- Last gear in a combat robot's wheel drive; it turns the axle.
- Datum: a shoulder on the axle. Distances run inward from it.
- Axle seat: 24.02 mm diameter, 44 mm long, with a parallel key 8 x 7 x 40 that stands 3 mm proud. A 26.5 mm spacer bears on the gear at 44 mm.
- Mating pinion: 17 teeth, module 1.5, 20 degrees, from 25 to 45 mm, with its axis 76.5 mm away. The ratio is 5:1.
- Room: 52 mm diameter up to 24 mm, then 137 mm diameter. Another gear crosses in front at 48 mm; its 28 mm hub, on the pinion's axis, starts at 45 mm.
- Torque: 42 N m rated, 167 N m with the wheel jammed. Speed 240 rpm, in grease.
- The robot is at its weight limit, so mass counts.
- Two a year.

A 5:1 ratio on a 17-tooth pinion gives 85 teeth, a pitch diameter of 127.5 mm. A jammed wheel puts 167 / 0.06375 = 2.6 kN on the teeth. On an 18 mm face that is about 220 MPa at the root, so the gear is hobbed from 16MnCr5 and case hardened.

The key needs length and the teeth do not. The hub is therefore 44 mm long and the rim only 18 mm. The key's straight part bears 13.9 kN / (32 x 3 mm) = 145 MPa. The bore is ground for a press fit, which shares that torque.

A solid disc would be heavy. The gear is dished 14 mm deep from one side, leaving a 4 mm web with eight 25 mm holes. The rim keeps 4.4 mm of steel under the teeth.

Hub, web and rim end level at the spacer side, 4 mm short of the crossing gear's rim and 1 mm short of its hub, which overlaps the tooth tips. The 38 mm hub fits inside the 52 mm bore.

The part in CadQuery (millimetres):

```python
"""Axle gear. z runs inward along the axle, and the axle's shoulder is at z = -12."""

from math import acos, cos, pi, radians, sin, tan
import cadquery as cq

MODULE, BACKLASH = 1.5, 0.1
AXLE_TEETH = 85
AXLE_SEAT = 24
KEY_W, KEY_HUB_DEPTH = 8, 3.3  # DIN 6885 A
HUB_D, HUB_Z, RIM_Z, TOP = 38, -12, 14, 32  # hub and rim both end at the top, where the web lies
RECESS_D, HOLE_D, HOLE_R = 115, 25, 40
GEAR_WEB, GEAR_FILLET, GEAR_HOLES = 4, 1, 8
LEAD_IN = 0.5


def teeth(count, z):
    """A 20 degree involute gear, with a tooth on +x."""
    pitch_r = MODULE * count / 2
    base, tip, root = pitch_r * cos(radians(20)), pitch_r + MODULE, pitch_r - 1.25 * MODULE
    middle, step = (root + tip) / 2, 2 * pi / count

    def involute(r):
        return tan(acos(base / r)) - acos(base / r)

    def half(r):
        return (pi * MODULE / 2 - BACKLASH) / (2 * pitch_r) + involute(pitch_r) - involute(r)

    def at(r, a):
        return (r * cos(a), r * sin(a))

    outline = cq.Workplane("XY", origin=(0, 0, z)).moveTo(*at(root, -half(root)))
    for a in (k * step for k in range(count)):
        outline = (
            outline
            .threePointArc(at(middle, a - half(middle)), at(tip, a - half(tip)))
            .threePointArc(at(tip, a), at(tip, a + half(tip)))
            .threePointArc(at(middle, a + half(middle)), at(root, a + half(root)))
            .threePointArc(at(root, a + step / 2), at(root, a + step - half(root)))
        )
    return outline.close()


def keyed_bore(d, low, high):
    """A bore with lead-ins and its broached keyway on +x."""
    r = d / 2
    bore = (
        cq.Workplane("XZ")
        .polyline([(0, low), (r + LEAD_IN, low), (r, low + LEAD_IN), (r, high - LEAD_IN), (r + LEAD_IN, high), (0, high)])
        .close()
        .revolve(360, (0, 0, 0), (0, 1, 0))
    )
    keyway = cq.Workplane("XY", origin=(0, 0, low)).box(r + KEY_HUB_DEPTH, KEY_W, high - low, centered=(False, True, False))
    return bore.union(keyway)


web_z = TOP - GEAR_WEB
recess = cq.Workplane("XY", origin=(0, 0, web_z)).circle(RECESS_D / 2).extrude(RIM_Z - TOP)
hub = cq.Workplane("XY", origin=(0, 0, HUB_Z)).circle(HUB_D / 2).extrude(TOP - HUB_Z)
holes = (
    cq.Workplane("XY", origin=(0, 0, TOP))
    .polarArray(HOLE_R, 180 / GEAR_HOLES, 360, GEAR_HOLES)
    .circle(HOLE_D / 2)
    .extrude(-GEAR_WEB)
)

wheel = (
    teeth(AXLE_TEETH, RIM_Z)
    .extrude(TOP - RIM_Z)
    .cut(recess)
    .union(hub)
    .edges("%CIRCLE")
    .filter(lambda e: abs(e.Center().z - web_z) < 0.1)
    .fillet(GEAR_FILLET)
    .cut(keyed_bore(AXLE_SEAT, HUB_Z, TOP))
    .cut(holes)
)

result = wheel
```
